This is the housing and air cylinder of a small two-jaw gripper on a moulding robot. Datum: middle of the shoulder under the shank; depths run down from it, x runs across.

- Clamp: shank 10 h9 × 15 mm, M5 air port in its end.
- Plate: M4 screws at x ±8, depth 4; M5 screw at x 0, depth 24.5.
- Second M5 port in the front face, depth 5; its plug's head, 8 × 2 mm, must not stand proud.
- Two opposed 12 mm pistons along x, depth 14.5, driven apart by air from either port; seals travel from x 2 to 9.5.
- Two jaws, 8 mm thick, on fixed 3 m6 × 14 pins at x ±10.5, depth 30. They swing 15°, stopping at x 12 (tail, open) and x 3 (finger, closed).
- Spring, 6 mm across, along x at depth 37.6, needs guiding.
- 8 bar; 240 N a pin.
- At most 17 mm thick.
- 1,500 a year.

Shank, shoulder and domed end share one axis, so the body is turned from 6061-T6 bar, to 30 mm across. Milled flats bring it to 15 mm thick, leaving about 1.5 mm beside the bore; hoop stress at 8 bar is only 0.8 × 6 / 1.5 = 3.2 MPa.

The bore is cut to 12.03 mm because hard anodising takes 0.025 mm back, and the seals run on that coat. Its ends widen at x 12, after a lead-in for the seals.

Each jaw slot is 8.2 mm wide, with floors stepped at x 12, 5.5 and 3. The outer and inner floors are the two stops. The cheeks left are 3.4 mm thick, and their 2.98 mm holes grip the pins.

A 6 mm web remains between the slots; a chamfered 6.3 mm hole through it guides the spring. One 2.5 mm drilling links both ports to the bore's middle. The face port sits in a recess 2.1 mm deep, which hides the plug's head.

The part in CadQuery (millimetres):

```python
"""Body."""

from math import cos, radians, sin, sqrt, tan
import cadquery as cq

BODY_D, BODY_T, BODY_H = 30, 15, 43.5
SHOULDER_CHAMFER = 1.5
CROWN_R, CROWN_EDGE_R = 35, 3   # the domed lower end
SHANK_D, SHANK_L = 10, 15       # 10 h9 once anodised, for the 10 mm clamps of end-of-arm tooling
SHANK_UNDER = 0.04              # turned so much smaller; the coat gives 0.025 back
SHANK_CHAMFER, SHANK_ROOT_R = 0.5, 0.5
FIXING_D, FIXING_PITCH, FIXING_DEPTH = 4.3, 16, 4   # ISO 273 fine, for M4
CENTRE_HOLE_D, CENTRE_HOLE_DEPTH = 5.3, 24.5        # ISO 273 fine, for M5
LEAD_IN = 0.3                   # chamfer on the screw holes and along the slots' cheeks
PORT_D, PORT_PITCH, PORT_DRILL_D, PORT_MOUTH_D = 5, 0.8, 4.2, 5.4
PORT_THREAD_L = 6               # full thread under each sealing face, for a plug or fitting 5 long
TAP_LEAD, TAP_ROOM = 3 * PORT_PITCH, 2 * PORT_PITCH     # the tap's tip goes so much deeper, and the drill deeper again
FACE_PORT_DEPTH = 5
RECESS_D, RECESS_H = 8.5, 2.1
FEED_D = 2.5
DRILL_POINT = 140
BORE_D, BORE_DEPTH = 12, 14.5   # 12 H7 once hard anodised: seals and pistons run on the coat
BORE_OVER = 0.03                # fine-bored so much larger; the coat takes 0.025 back
MOUTH_D, MOUTH_X = 13, 12       # the mouth is as deep as the slot, so a seal meets only its lead-in
SEAL_LEAD_IN, SEAL_LEAD_ANGLE = 0.3, 30
PIVOT_PITCH, PIVOT_DEPTH = 21, 30
PIN_SEAT_CHAMFER = 0.5
PIN_SEAT_D = 2.98               # reamed, 0.02 tight in both cheeks
SWING = 15                      # of each jaw
JAW_T = 8
FINGER_FACE = 7.5               # the finger's inner face, so far inboard of the pivot
SLOT_W, SLOT_CORNER_R = JAW_T + 0.2, 3              # the coats leave 0.15 of side play
OPEN_STOP_X = MOUTH_X           # the tail rests on it when the jaw is open
CLOSED_STOP_X = PIVOT_PITCH / 2 - FINGER_FACE       # the finger meets it when nothing is gripped
SLOT_FLOORS = [(OPEN_STOP_X, BORE_DEPTH), (5.5, 22), (CLOSED_STOP_X, 27)]
SEAT_X = -1.5
SEAT_Z = -7.5
SPRING_WAY_D, SPRING_WAY_CHAMFER = 6.3, 0.4         # a close, greased guide; no free span is over 2.4 coil diameters


def swung(x, z, angle):
    """A point of the jaw after it has opened by an angle about its pivot."""
    a = radians(angle)
    return x * cos(a) - z * sin(a), x * sin(a) + z * cos(a)


PIVOT_X = PIVOT_PITCH / 2
PORT_TAPPED, PORT_DRILLED = PORT_THREAD_L + TAP_LEAD, PORT_THREAD_L + TAP_LEAD + TAP_ROOM
BORED_D = BORE_D + BORE_OVER
SEAT_OPEN = swung(SEAT_X, SEAT_Z, SWING)
SPRING_WAY_DEPTH = round(PIVOT_DEPTH - (SEAT_Z + SEAT_OPEN[1]) / 2, 1)
THROUGH_HOLES = [               # diameter, chamfer, and places (x, z) on the body's face
    (FIXING_D, LEAD_IN, [(side * FIXING_PITCH / 2, -FIXING_DEPTH) for side in (-1, 1)]),
    (CENTRE_HOLE_D, LEAD_IN, [(0, -CENTRE_HOLE_DEPTH)]),
    (PIN_SEAT_D, PIN_SEAT_CHAMFER, [(side * PIVOT_X, -PIVOT_DEPTH) for side in (-1, 1)]),
]


def point_length(d):
    """How far a drill's point reaches past its full diameter."""
    return d / 2 / tan(radians(DRILL_POINT / 2))


def crown_z(x):
    """Height of the domed end at a distance from the axis."""
    return CROWN_R - sqrt(CROWN_R**2 - x**2) - BODY_H


def body_profile():
    """Half the turned section of body and shank: radius and height."""
    r, shank_r = BODY_D / 2, (SHANK_D - SHANK_UNDER) / 2
    return (
        cq.Workplane("XZ")
        .polyline([(0, -BODY_H), (0, SHANK_L), (shank_r - SHANK_CHAMFER, SHANK_L), (shank_r, SHANK_L - SHANK_CHAMFER),
                   (shank_r, 0), (r - SHOULDER_CHAMFER, 0), (r, -SHOULDER_CHAMFER), (r, crown_z(r))])
        .threePointArc((r / 2, crown_z(r / 2)), (0, -BODY_H))
        .close()
    )


def port_profile():
    """Half the section of an M5 port: radius and depth under its sealing face."""
    mouth = (PORT_MOUTH_D - PORT_D) / 2
    return (
        cq.Workplane("XZ")
        .polyline([(0, 0), (0, -PORT_DRILLED - point_length(PORT_DRILL_D)), (PORT_DRILL_D / 2, -PORT_DRILLED),
                   (PORT_DRILL_D / 2, -PORT_TAPPED), (PORT_D / 2, -PORT_TAPPED), (PORT_D / 2, -mouth), (PORT_MOUTH_D / 2, 0)])
        .close()
    )


# turned blank with two flats
body = body_profile().revolve(360, (0, 0), (0, 1))
body = body.edges(cq.selectors.RadiusNthSelector(1)).edges("<Z").fillet(SHANK_ROOT_R)
body = body.edges(cq.selectors.RadiusNthSelector(-2)).edges("<Z").fillet(CROWN_EDGE_R)
body = body.intersect(cq.Workplane("XY").box(2 * BODY_D, BODY_T, 3 * BODY_H))

# fixing holes and pin seats, chamfered on both faces
for d, edge, places in THROUGH_HOLES:
    for side in (-1, 1):
        face = cq.Plane(origin=(0, side * BODY_T / 2, 0), xDir=(-side, 0, 0), normal=(0, side, 0))
        body = body.copyWorkplane(cq.Workplane(face)).pushPoints(places).cskHole(d, d + 2 * edge, 90)

# air ports and feed drilling
tapped = port_profile().revolve(360, (0, 0), (0, 1))
port = (0, RECESS_H - BODY_T / 2, -FACE_PORT_DEPTH)
body = (
    body
    .cut(tapped.translate((0, 0, SHANK_L)))
    .cut(cq.Workplane("XY", origin=(0, 0, SHANK_L)).circle(FEED_D / 2).extrude(-(SHANK_L + BORE_DEPTH)))
    .cut(cq.Workplane("XZ", origin=port).circle(RECESS_D / 2).extrude(RECESS_H))
    .cut(tapped.rotate((0, 0, 0), (1, 0, 0), 90).translate(port))
)

# cylinder bore, with a wider mouth and a lead-in for the seal at each end
land_x = MOUTH_X - SEAL_LEAD_IN / tan(radians(SEAL_LEAD_ANGLE))
half = [(land_x, BORED_D / 2), (MOUTH_X, BORED_D / 2 + SEAL_LEAD_IN), (MOUTH_X, MOUTH_D / 2), (BODY_D, MOUTH_D / 2), (BODY_D, 0)]
bore = (
    cq.Workplane("XY", origin=(0, 0, -BORE_DEPTH))
    .polyline([(-x, r) for x, r in reversed(half)] + half)
    .close()
    .revolve(360, (0, 0), (1, 0))
)
body = body.cut(bore)

# a stepped slot for each jaw, with a lead-in along both cheeks
lead_x = sqrt(BODY_D**2 - SLOT_W**2) / 2 - LEAD_IN
slot_section = cq.Sketch().rect(SLOT_W, BODY_H).vertices().fillet(SLOT_CORNER_R)
for side in (-1, 1):
    for floor_x, top in SLOT_FLOORS:
        slot = (
            cq.Workplane("YZ", origin=(side * floor_x, 0, -top - BODY_H / 2))
            .placeSketch(slot_section)
            .extrude(side * BODY_D / 2)
        )
        body = body.cut(slot)
    lead_in = (
        cq.Workplane("XY", origin=(0, 0, -BORE_DEPTH))
        .polyline([(side * lead_x, -SLOT_W / 2), (side * (lead_x + SLOT_W / 2), -SLOT_W),
                   (side * (lead_x + SLOT_W / 2), SLOT_W), (side * lead_x, SLOT_W / 2)])
        .close()
        .extrude(-BODY_H)
    )
    body = body.cut(lead_in)

# guide for the spring through the web between the slots, chamfered at both ends
for side in (-1, 1):
    stop = cq.Plane(origin=(side * CLOSED_STOP_X, 0, -SPRING_WAY_DEPTH), xDir=(0, 1, 0), normal=(side, 0, 0))
    body = (
        body.copyWorkplane(cq.Workplane(stop))
        .pushPoints([(0, 0)])
        .cskHole(SPRING_WAY_D, SPRING_WAY_D + 2 * SPRING_WAY_CHAMFER, 90, 2 * CLOSED_STOP_X)
    )

result = body
```
